- Closes an ER11 collet on a 4 mm cutter shank, and draws the collet out of its cone when undone.
- Datum: the mouth of the tool holder.
- Holder: M14 x 0.75 thread from the mouth to 10.2 mm behind it; a 26 mm flange begins at 12.2 mm.
- Collet: front face 6.3 mm ahead of the mouth. Its head has a cone of 30° a side, 2.5 mm long, growing to 11.5 mm diameter. Behind the head is a groove 2 mm wide and 9.5 mm in diameter.
- Closing the collet by 0.5 mm takes it 1.8 mm further in.
- It turns at 24,000 rpm among coolant mist and chips, and the cutter's side load reaches 200 N at its front.
- The user tightens it with a roller spanner, which needs a plain round rim.
- 1,500 a year.

The collet sticks in its 8° cone after use, so the nut must pull as well as push. A 30° seat at the front pushes. Behind it a lip 0.7 mm thick sits in the collet's groove and pulls.

The lip's opening is 11.6 mm, just larger than the 11.5 mm head, but 0.5 mm off centre. The head goes in sideways, and once it is centred the lip holds it by 0.45 mm on one side. The room ahead of the lip is 12.8 mm wide for that sideways move. The offset leaves about 0.28 g mm of unbalance, which is 1.8 N at 24,000 rpm, small beside the 200 N cutting load.

At 16 mm long, the nut ends 2.5 mm short of the flange, so it can follow the collet's 1.8 mm. The thread is 9.5 mm long. An outside of 19 mm leaves 2.5 mm of wall over it.

I turn it from stainless 420, which stands the coolant and can be hardened against wear at the cone.

The part in build123d (millimetres):

```python
"""Collet nut. z = 0 is its front face, 6.3 mm ahead of the holder's mouth; z runs toward the holder's flange."""

from math import cos, radians, sin, tan
from build123d import *

ER_THREAD = (14, 0.75)
UNDERCUT = 0.6
NUT_D = 19
NUT_L = 16
NUT_THREAD_AT = 6.5
ER_BIG = 11.5
ER_CONE = 2.5
ER_FACE = ER_BIG - 2 * ER_CONE * tan(radians(30))
LIP_D = 11.6
LIP_OFFSET = 0.5
LIP_AT = (3.3, 4)
HEAD_ROOM_D = LIP_D + 2 * LIP_OFFSET + 0.2


def section(*points):
    """Half section through the axis, from (diameter, z) corners."""
    with BuildSketch(Plane.XZ) as sketch:
        Polygon(*[(d / 2, z) for d, z in points], align=None)
    return sketch.sketch


def turned(*rows, mode=Mode.ADD):
    """Revolves rows of (diameter, z) or (diameter, from, to)."""
    points = [(d, z) for d, *places in rows for z in places]
    revolve(section((0, points[0][1]), *points, (0, points[-1][1])), Axis.Z, mode=mode)


def bored(*rows):
    turned(*rows, mode=Mode.SUBTRACT)


def rims(builder, *corners):
    """The circular edges at these (diameter, z) corners."""
    circles = builder.edges().filter_by(GeomType.CIRCLE)
    return [e for e in circles for d, z in corners if abs(2 * e.radius - d) + (e.arc_center - (0, 0, z)).length < 1e-3]


def polar(circle, angles):
    return [(circle / 2 * cos(radians(a)), circle / 2 * sin(radians(a))) for a in angles]


def axial(circle, angles, z, way):
    """Mouths of holes on a circle; each plane's z points into the metal."""
    return [Plane((x, y, z), z_dir=(0, 0, way)) for x, y in polar(circle, angles)]


def drilled(mouths, d, depth):
    with Locations(*mouths):
        Cylinder(d / 2, depth, align=(Align.CENTER, Align.CENTER, Align.MIN), mode=Mode.SUBTRACT)


with BuildPart() as p:
    turned((NUT_D, 0, NUT_L))  # plain, for a roller spanner
    bored((ER_FACE, 0), (ER_BIG, ER_CONE), (HEAD_ROOM_D, ER_CONE, LIP_AT[0]))  # ER11 seat
    bored((ER_THREAD[0] + UNDERCUT, LIP_AT[1], NUT_THREAD_AT), (ER_THREAD[0], NUT_THREAD_AT, NUT_L))
    drilled(axial(2 * LIP_OFFSET, [0], LIP_AT[0], 1), LIP_D, LIP_AT[1] - LIP_AT[0])  # the collet's head hooks in sideways
    chamfer(rims(p, (NUT_D, 0), (NUT_D, NUT_L)), 0.5)

result = p.part
```
